The solar panel of a toy car is stuck down along its front edge and must keep a slope of 8°, rising to the rear. It needs one support further back. Datum: on the flat deck, below the middle of the front adhesive strip; distances run to the rear.

- The panel's flat back is 1.8 mm above the deck at the datum. It starts 3 mm ahead of the datum and is 59 long and 74 wide.
- Along the centreline the deck is pierced with 1.9 mm holes: one at each point of a 5 mm grid, and one in the middle of each square.
- The panel weighs 20 g, with its centre about 26 behind the datum.
- Two solder pads on its back lie 30 mm to one side of the centreline. Spare lead is tucked in round them, so stay within 15 mm of the centreline.
- The support must hold both deck and panel, and a child fits it without tools or loose glue.
- Dry outdoor use, up to 60 °C.
- Needed: 100,000 a year, at very low cost.

A rigid support would have to be a wedge with glue on two faces. A thick double-sided foam pad follows the slope by itself and brings its own adhesive, so a flat piece cut on a simple steel-rule die is enough.

The pad is 6 mm thick and sits 28.5 mm behind the datum. There the panel's back is 1.8 + 28.5 × tan 8° = 5.8 mm above the deck, so the foam is pressed by 0.2 mm at its middle. This spot is also close to the panel's centre of mass.

It is only 8 mm long, because the panel climbs 1.1 mm over that length. The front edge is squeezed by about 0.8 mm and the rear edge stretched by about 0.4 mm; whether the rear edge stays stuck at 60 °C needs a test. That test belongs on the real deck, as its holes take about 2 × 2.84 / 25 = 23% of the area that the adhesive can grip. The 20 mm width steadies the panel against rocking and leaves the sides free for the leads. The corners are rounded by 0.5 mm.

The model, in build123d:

```python
"""Panel riser. The origin is the middle of its underside, on the deck 28.5 mm behind the datum.
x runs across the car: "length" is the 20 mm across it, "width" the 8 mm from front to rear."""

from build123d import *

TAPE_CORNER = 0.5
RISER_L, RISER_W, RISER_T = 20, 8, 6  # thick pad that sets the panel's slope
length = RISER_L
width = RISER_W
thickness = RISER_T

with BuildPart() as pad:
    with BuildSketch():
        RectangleRounded(length, width, TAPE_CORNER)
    extrude(amount=thickness)

result = pad.part
```
